A 5 mm brass post carries 17 A at 19 V through a 2.5 mm aluminium wall, by way of an 8 mm hole, and must never touch the metal. This insulator goes on the post at the face of the wall; from the opposite face another insulator enters the hole by 1.1 mm. A nut draws the stack together, through either the post's hexagon head, 8 mm across flats, or a steel washer 10 mm across. The wall may reach about 70 °C. Each sealer takes three, so 150,000 are needed a year.

Constant squeeze on warm metal would make a thermoplastic creep and loosen the joint, so I mould this in phenolic. It is a flange with a short spigot.

The spigot is 7.8 mm across with a 5.2 mm bore, which centres the post and leaves 1.3 mm of insulation around it. It is 1.1 mm long. Two from opposite faces fill 2.2 mm of the 2.5 mm wall, so they never meet and both flanges seat.

The flange is 12 mm across and 1.2 mm thick. It overlaps the hole by 2 mm all round and reaches 1 mm beyond the steel washer. The slight taper on flange and spigot lets the part leave a mould parted under the flange.

The hexagon head overlaps the hole's edge only at its corners, so the tightening torque has to be proved on samples.

The part in FreeCAD (millimetres):

```python
"""Terminal washer."""

import FreeCAD as App
import Part
from FreeCAD import Vector

WASHER_D = 12
WASHER_T = 1.2
SPIGOT_D = 7.8
SPIGOT_L = 1.1
SPIGOT_BORE = 5.2

corners = [
    Vector(SPIGOT_BORE / 2, 0, -SPIGOT_L),
    Vector(SPIGOT_D / 2 - 0.1, 0, -SPIGOT_L),
    Vector(SPIGOT_D / 2, 0, 0),
    Vector(WASHER_D / 2, 0, 0),
    Vector(WASHER_D / 2 - 0.1, 0, WASHER_T),
    Vector(SPIGOT_BORE / 2, 0, WASHER_T),
]

profile = Part.Face(Part.makePolygon(corners + corners[:1]))
washer = profile.revolve(Vector(0, 0, 0), Vector(0, 0, 1), 360)

top_edges = [e for e in washer.Edges if abs(e.CenterOfMass.z - WASHER_T) < 1e-4]
rim = max(top_edges, key=lambda e: e.Length)
result = washer.makeFillet(0.4, [rim])
Part.show(result)
```
